Cross seams in a powered glove's fingers are glued and blind-stitched, and the wearer's finger lies right against them. This part covers one seam from inside.

- The seam runs straight across the finger, between two cloth panels whose inside face is crowned to R38.
- The narrowest seam is 25 mm wide. There, a fingertip pocket begins at the seam; its side walls stand 23 mm apart inside.
- Cover at least 5 mm of cloth on both sides of the seam.
- Hinges of the glove lie 15 mm from the seam on its tip side; keep clear of them.
- At each finger's seam nearer the wrist, an elastic finger loop is sewn to the tape afterwards. It is 10 mm wide, and reaches from 3 mm on the wrist side of the seam to 7 mm on its tip side.
- No edge that can be felt; soft against skin, proof against sweat.
- Quick to apply: eight per glove, 160,000 a year.

At 160,000 a year the tape has to go on without sewing, and stitches would only add another ridge. A knit with a hot-melt back bonds in one press stroke.

It is 0.5 mm thick, thin enough for its edge to vanish against the finger. It measures 22 mm along the crown and 21.7 mm straight across, which just passes between the pocket's walls with 0.65 mm on each side, so one size fits every seam, though the ends of the wider ones stay bare. Along the finger it is 14 mm: 7 mm of bond on each panel, ending 8 mm before the hinge, where extra cloth would stiffen the fold. The finger loop lies on the tape over its whole width.

The strip is fed flat from the reel and cut off; it needs no forming. The crown curves one way only, so soft flat tape follows it without a wrinkle, and a press pad rounded to R37.5 bears on its whole face. The outline is a plain rectangle, so cutting wastes nothing.

CAD program (CadQuery, mm):

```python
"""Seam tape, drawn as it lies bonded in the glove; it is cut flat."""

import math
import cadquery as cq

CLOTH = 2  # faced neoprene
CROWN_R = 40  # the cloth is crowned across each finger
TAPE, TAPE_T = (22, 14), 0.5  # soft knit tape, heat-bonded over the inside of each finger's cross seams

radius = CROWN_R - CLOTH
half = TAPE[0] / 2 / radius  # radians


def crown_point(r, angle):
    """Point in XZ on a layer of the crown; the outside of the tape touches z = 0."""
    return r * math.sin(angle), r * math.cos(angle) - radius


result = (
    cq.Workplane("XZ")
    .moveTo(*crown_point(radius, -half))
    .threePointArc((0, 0), crown_point(radius, half))
    .lineTo(*crown_point(radius - TAPE_T, half))
    .threePointArc((0, -TAPE_T), crown_point(radius - TAPE_T, -half))
    .close()
    .extrude(TAPE[1] / 2, both=True)
)
```
